A barn robot pushes feed with a steel drum that turns round its frame, and rollers inside the drum's foot take the push. This part holds one roller's post out from a corner of the frame. Heights are from the floor and radii from the drum's axis. The frame's 40 mm stainless square tube lies 280 to 320 mm ahead of the axis and ends 320 mm to the side, with its underside at 166 mm. The post is 32 mm thick with an M12 thread in its top; it hangs on the 45 degree diagonal at radius 521.5 mm, and must be adjustable by 3 mm in and out. The roller's middle, at a height of 95 mm, takes up to 800 N radially. A ring of 553 mm inner radius is later lowered past the part. The place is wet with slurry; 800 are needed a year.

The part is a short cantilever that the roller's post bends, so thickness matters most. The laser cuts it from 15 mm stainless 304, which welds straight to the tube and needs no paint. With its top face on the tube's underside, 800 N act 63.5 mm below its middle plane and give 51 N m. Across the slot 35 mm of width remain, so the stress is 51,000 / (35 x 15² / 6) = 39 MPa.

It is 155 mm long. The inner end, at radius 391.5 mm, passes right under the tube, so both of the tube's edges can be welded. The outer end, at 546.5 mm, leaves the ring about 6 mm to pass. A slot of 21 x 15 mm lets the M12 bolt move 4.5 mm each way, so the roller is set to a gauge after welding instead of machining the frame. The corners are rounded to 12 mm.

The model, in FreeCAD:

```python
"""Outrigger. Reaches out from a corner of the frame; its origin is the foot roller's axis, and x points outward."""

import FreeCAD as App
import Part
from FreeCAD import Vector

PAD_T = 15
OUTRIGGER_L = 155
OUTRIGGER_W = 50
OUTRIGGER_SLOT_W = 15

outrigger = Part.makeBox(
    OUTRIGGER_L, OUTRIGGER_W, PAD_T,
    Vector(OUTRIGGER_W / 2 - OUTRIGGER_L, -OUTRIGGER_W / 2, 0),
)
corners = [e for e in outrigger.Edges if e.BoundBox.ZLength > PAD_T / 2]
outrigger = outrigger.makeFillet(12, corners)

# the roller is set to a radius gauge before the drum goes on
x = 6 / 2
r = OUTRIGGER_SLOT_W / 2
slot = Part.Wire([
    Part.LineSegment(Vector(-x, -r, 0), Vector(x, -r, 0)).toShape(),
    Part.Arc(Vector(x, -r, 0), Vector(x + r, 0, 0), Vector(x, r, 0)).toShape(),
    Part.LineSegment(Vector(x, r, 0), Vector(-x, r, 0)).toShape(),
    Part.Arc(Vector(-x, r, 0), Vector(-x - r, 0, 0), Vector(-x, -r, 0)).toShape(),
])
outrigger = outrigger.cut(Part.Face(slot).extrude(Vector(0, 0, PAD_T)))

result = outrigger
Part.show(result)
```
